At the end of a demolition robot's arm, attachments bolt to a flat face. Please design the plate that forms it.

The attachment's flange is 280 × 220 mm and 20 thick, with nine clearance holes for M12. From its centre, long side first, they are at (120; −60, 0, 60), (±55; ±93) and (−120; ±75). Bolts go in from the attachment's side.

Behind the plate, two cheeks carry the arm's pins. Each is 15 mm thick and stands from 85 to 100 mm off the middle, running nearly the full 280 mm.

Attachments weigh up to 270 kg. The worst load is prying: about 12 kN across a chisel tip 0.82 m from the face, at which the machine starts to slide. That is 10 kN m. Tools are changed on site, in dirt. Sixty a year.

Four of the nine holes lie right in front of the cheeks, so nuts can't go behind them. The plate is therefore tapped M12 throughout, and tools change from one side with one spanner.

That sets the thickness. S355 of 20 mm gives an M12 bolt of 35 mm its 15 mm of thread after the flange, and the bolt's end stays short of the cheek.

Prying over the short side is the worst case. With the plate pivoting on its edge, the outermost bolts take 10,000,000 × 203 / 162,000 = 12.5 kN each, well under an M12's preload.

The outline matches the flange at 280 × 220 mm, so the whole joint is backed and no ledge catches rubble. The corners are rounded to 20 mm. The blank is laser-cut, and the threads are cut after the cheeks are welded on, so that heat doesn't pull them out of place.

CAD program (FreeCAD, mm):

```python
"""Bracket plate."""

import FreeCAD as App
import Part
from FreeCAD import Vector


def grid(xs, ys):
    return [(x, y) for x in xs for y in ys]


BRACKET_PLATE_T = 20
FLANGE, FLANGE_BOLTS = (280, 220, 20), grid((120,), (-60, 0, 60)) + grid((-55, 55), (-93, 93)) + grid((-120,), (-75, 75))


def centred(width, height, thickness, radius):
    box = Part.makeBox(width, height, thickness, Vector(-width / 2, -height / 2, 0))
    corners = [e for e in box.Edges if e.BoundBox.ZLength > thickness / 2]
    return box.makeFillet(radius, corners)


def holes(spots, d, low=-300, high=300):
    return [Part.makeCylinder(d / 2, high - low, Vector(x, y, low)) for x, y in spots]


plate = centred(*FLANGE[:2], BRACKET_PLATE_T, 20)
plate = plate.cut(holes(FLANGE_BOLTS, 12))

result = plate
Part.show(result)
```
